Guide wheels hang under a carriage plate, and most of them must be shifted sideways until they touch their rail. We need the stud for these wheels, 800 a year.

Datum: the upper face of the wheel.

- Wheel: bore 4 mm, width 6.35 mm. Only its inner ring, 6.4 mm in outside diameter, may be touched. Under the wheel 4.5 mm are free.
- Plate: underside 6.8 mm above the datum, with a 5.02 mm hole. 4 mm up, the hole opens into a well 13.5 mm wide. Nothing may stand higher than 14.8 mm above the datum.
- Adjustment: at least 0.3 mm either way, made from above with the wheel in place, then locked.
- Load: up to 98 N along the wheel's axis, at its groove.

Solvent vapour and ink reach it.

Turning the stud has to move the wheel, so the wheel's journal lies 0.4 mm off the shank's axis. Half a turn shifts the wheel by 0.8 mm, or 0.4 mm either way.

- **Collar:** 10 mm in diameter. It sets the distance from wheel to plate and bears on the plate's underside.
- **Nose:** 6.2 mm in diameter and 0.5 mm high, so that only the inner ring is clamped.
- **Journal:** 3.99 mm for the 4 mm bore. It ends 3 mm below the wheel, in an M4 thread for a thin nut.
- **Shank:** 5 mm, with 5 mm of M5 thread at the top. A thin nut in the well locks the setting. The end stays 0.5 mm below the plate's top.
- **Socket:** 2.5 mm hexagon, 2.2 mm deep, for a key from above while the nut is tightened.

All but the socket is round, so it is turned, from 303 stainless, which cuts freely and needs no coating. The journal is turned off centre and the socket is broached.

The model, in build123d:

```python
"""Eccentric stud."""

from build123d import *

STAGE_H = 36
RAIL_RIDGE_Z = 18
BROACH_PILOT = 1.02  # of the flats
CARRIAGE_UNDER = 28
ROLLER_W = 6.35
ROLLER_BORE = 4
ROLLER_Z = RAIL_RIDGE_Z - ROLLER_W / 2
STUD_D, STUD_NOSE, STUD_NOSE_H, STUD_THREAD, STUD_KEY, STUD_KEY_DEEP, ECCENTRIC = 10, 6.2, 0.5, 5, 2.5, 2.2, 0.4
STUD_SHOULDER, STUD_TOP, STUD_TAIL = CARRIAGE_UNDER - ROLLER_Z - ROLLER_W, STAGE_H - 0.5 - ROLLER_Z - ROLLER_W, ROLLER_W + 3  # from the wheel's upper face
STUD_CHAMFER = 0.5
STUD_JOURNAL = ROLLER_BORE - 0.01
STUD_PILOT_DEEP = STUD_KEY_DEEP + 0.8
ON_BASE = (Align.CENTER, Align.CENTER, Align.MIN)
HANGING = (Align.CENTER, Align.CENTER, Align.MAX)


def facing(point, normal):
    """A place at point whose z points along normal."""
    return Plane(origin=point, z_dir=normal).location


def at_level(points, z, up=1):
    return [facing((x, y, z), (0, 0, up)) for x, y in points]


def drill(places, d, depth, lead_in=0):
    with Locations(*places):
        Cylinder(d / 2, depth, align=HANGING, mode=Mode.SUBTRACT)
        if lead_in:
            Cone(d / 2, d / 2 + lead_in, lead_in, align=HANGING, mode=Mode.SUBTRACT)


def hex_socket(top, key, depth):
    with BuildSketch(Plane.XY.offset(top)) as socket:
        RegularPolygon(key / 2, 6, major_radius=False)
    extrude(socket.sketch, amount=-depth, mode=Mode.SUBTRACT)


def broached(top, key, depth, drilled):
    """A hexagon socket with the pilot hole that it is broached from."""
    hex_socket(top, key, depth)
    drill(at_level([(0, 0)], top), round(BROACH_PILOT * key, 2), drilled)


offset = ECCENTRIC

with BuildPart() as stud:
    with Locations((0, 0, STUD_NOSE_H)):
        Cylinder(STUD_D / 2, STUD_SHOULDER - STUD_NOSE_H, align=ON_BASE)
        Cylinder(STUD_THREAD / 2, STUD_TOP - STUD_NOSE_H, align=ON_BASE)
    with Locations((-offset, 0, STUD_NOSE_H)):
        Cylinder(STUD_NOSE / 2, STUD_NOSE_H, align=HANGING)
        Cylinder(STUD_JOURNAL / 2, STUD_TAIL + STUD_NOSE_H, align=HANGING)
    chamfer(stud.edges().group_by(Axis.Z)[-1] + stud.edges().group_by(Axis.Z)[0], STUD_CHAMFER)
    broached(STUD_TOP, STUD_KEY, STUD_KEY_DEEP, STUD_PILOT_DEEP)

result = stud.part
```
